For repair, a transformer's cover is lifted out by two eyes with the core and coils hanging from it. This part keeps the cover, a 6 mm steel plate, from sagging. Positions are from the cover's centre, depths from its underside.
- Runs along the cover's centre line, under both eyes, which span x = 428 to 482 on each side
- Core and coils, 837 kg, hang on four rods: two at x = ±355, two at x = ±415. The eyes pull at x = ±455
- Room: the tank's mouth ends at x = ±543; switch parts begin 12 to one side of the centre line
- 10 kV leads cross below, rising from a depth of 92 to 81 at their lugs on the switch, and need 30 of oil round them
- Stays in hot oil for the transformer's life
- One per transformer, 600 a year

Because the rods pull inside the eyes, the cover wants to bend down in the middle. Each half carries 837 x 9.81 / 2 = 4.1 kN at a mean lever of 455 − 385 = 70, which makes 287 N m.

A flat bar on edge gives much stiffness for its weight and fits beside the switch. It is cut from 8 mm S235 plate, 40 high, and leaves 8 to the switch parts. Even if it took the whole moment without the cover's help, it would see 287,000 / (8 x 40² / 6) = 135 MPa, and sag 2.4 over the 770 between the rods.

Its lower edge is 41 above the middle of the leads even where they are highest, so they keep their 30 of oil.

The rib is 1,020 long and runs 28 past each eye. Over the last 60 it tapers from 40 to 10, so that its stiffness fades out and the cover isn't bent sharply at its end.

The part in build123d (millimetres):

```python
"""Cover rib. Under the cover from eye to eye; it keeps the cover flat while the active part hangs on it."""

from build123d import *

COVER_RIB_L, COVER_RIB_H, COVER_RIB_T, COVER_RIB_TAPER, COVER_RIB_TOE = 1020, 40, 8, 60, 10

half, foot = COVER_RIB_L / 2, COVER_RIB_L / 2 - COVER_RIB_TAPER
with BuildPart() as piece:
    with BuildSketch(Plane.XZ):
        Polygon((0, 0), (0, -COVER_RIB_H), (foot, -COVER_RIB_H), (half, -COVER_RIB_TOE), (half, 0), align=None)
        mirror(about=Plane.YZ)
    extrude(amount=COVER_RIB_T / 2, both=True)

result = piece.part
```
